Two of these walls close the long sides of a buffer bath, so 600 are needed a year. People also lift the whole insert by them. Heights are from the bath floor's upper face.

- Floor: clear acrylic, 6 mm thick, 104 long. The wall is bonded to its long edge.
- End plates: clear acrylic, inner faces 104 mm apart. They reach 6 mm outboard of the floor's edge and 20 mm up. The wall's ends are bonded to them.
- The working bath stands 10.5 mm deep and needs 2 mm of freeboard.
- An overfull bath must spill over the walls before it reaches a wire hole in one end plate, whose lower edge is at 15.1.
- Grip: 15 N inward at mid-length.
- Dilute alkali inside, dilute acid splashes outside, bleach in washing.
- The bath's level must be seen through it.

Bath depth and wire hole leave a narrow band for the top edge: above 12.5 mm and below 15.1. I put it at 14, which gives 3.5 mm of freeboard and spills 1.1 mm under the hole.

The wall also covers the full 6 mm edge of the floor, so it is 20 mm high in all. Cementing it against that edge, and not on top of the floor, gives a seam 6 mm deep that a clamp can press from the side.

It is milled from 6 mm clear cast acrylic, flush with the end plates' sides, and annealed so that the cement does not craze it. Ignoring the help of the floor, the grip gives 15 x 104/4 / (20 x 6²/6) = 3.3 MPa, far below what acrylic bears.

The two long outer edges are broken by 0.3 mm for the fingers. The inner edges stay square, since one of them borders the seam.

CAD program (OpenSCAD, mm):

```openscad
// Side wall, drawn lying on its inner face: X is its height (either way up), Z points outward.
// Origin: middle of the inner face, 4 mm above the bath floor's upper face.

$fn = 96;

SHEET = 6;
SPAN = 104;
EDGE_BREAK = 0.3;
WALL_H = 20;

// Section across the wall, with the two long outer edges broken
module wall_profile() {
    polygon([
        [-WALL_H / 2, 0],
        [WALL_H / 2, 0],
        [WALL_H / 2, SHEET - EDGE_BREAK],
        [WALL_H / 2 - EDGE_BREAK, SHEET],
        [-WALL_H / 2 + EDGE_BREAK, SHEET],
        [-WALL_H / 2, SHEET - EDGE_BREAK]
    ]);
}

module wall() {
    rotate([90, 0, 0])
        linear_extrude(height = SPAN, center = true)
            wall_profile();
}

wall();
```
